Water leaves our pool robot upward through a round duct. Please design the guard over its mouth.

Datum is the duct's axis and its top edge, z up. The edge is 80.3 mm inside and 84.5 outside, with four slots, 6.3 wide and 3 deep, at 90°. A cover comes down over it: the underside of its lip is at z 6 and reaches in to a radius of 38.8 mm. The impeller turns about 50 mm below.

A 12 mm test finger must not pass. The flow is 17 m³/h, and its jet also presses the robot against the wall, so losses matter, but some 7 N of thrust is wanted. The guard sees full sun, chlorine and salt. We build 5,000 robots a year with one guard each.

The cover can do the fastening: I make the grille exactly 6 mm high, so the lip holds it down on the duct. Four keys, 6 mm wide and 2.8 deep, drop into the duct's slots and stop it turning. No screws sit in the stream.

The finger sets the bars. Two rings, at radii of 13 to 15 and 25 to 27 mm, stand between a small hub and the outer ring, which starts at 38 mm. The widest radial gap is 11 mm. Twelve spokes, 2.2 mm wide, tie the rings together.

About 3,190 mm² stays open. At 4.7 l/s the water leaves at 1.5 m/s, which gives the 7 N.

It is moulded in ASA, which stands sunlight. All bars taper upward by 1°, so two plain mould halves are enough, parted under the bars.

CAD program (CadQuery, mm):

```python
"""Outlet grille. Its z counts from the robot's footprint, so the duct's top edge lies at z 266 (GRILLE_Z)."""

import math
import cadquery as cq

WALL = 3
THIN = 2.5
DRAFT = 1
OUTLET_R = 40
RING_Z = 275
GRILLE_Z, GRILLE_SPOKES = 266, 12


def tan(degrees):
    return math.tan(math.radians(degrees))


top = RING_Z - WALL
height = top - GRILLE_Z
lean = height * tan(DRAFT)
base = cq.Workplane("XY", origin=(0, 0, GRILLE_Z))

grille = base.circle(11 / 2).extrude(height, taper=DRAFT)

spoke = (
    base.center((1.5 + OUTLET_R) / 2, 0)
    .rect(OUTLET_R - 1.5, 2.2)
    .extrude(height, taper=DRAFT)
)
for k in range(GRILLE_SPOKES):
    grille = grille.union(spoke.rotate((0, 0, 0), (0, 0, 1), 360 * k / GRILLE_SPOKES))

for r0, r1 in ((OUTLET_R - 2, OUTLET_R + THIN), (25, 27), (13, 15)):
    ring = (
        cq.Workplane("XZ")
        .polyline([(r0, GRILLE_Z), (r1, GRILLE_Z), (r1 - lean, top), (r0 + lean, top)])
        .close()
        .revolve(360, (0, 0, 0), (0, 1, 0))
    )
    grille = grille.union(ring)

grille = grille.cut(base.circle(6 / 2).extrude(height - THIN, taper=DRAFT))

# keys
key_in, key_out = OUTLET_R + 0.3, OUTLET_R + THIN - 0.4
keys = (
    base.polarArray((key_in + key_out) / 2, 0, 360, 4)
    .rect(key_out - key_in, 6)
    .extrude(-2.8)
)

result = grille.union(keys)
```
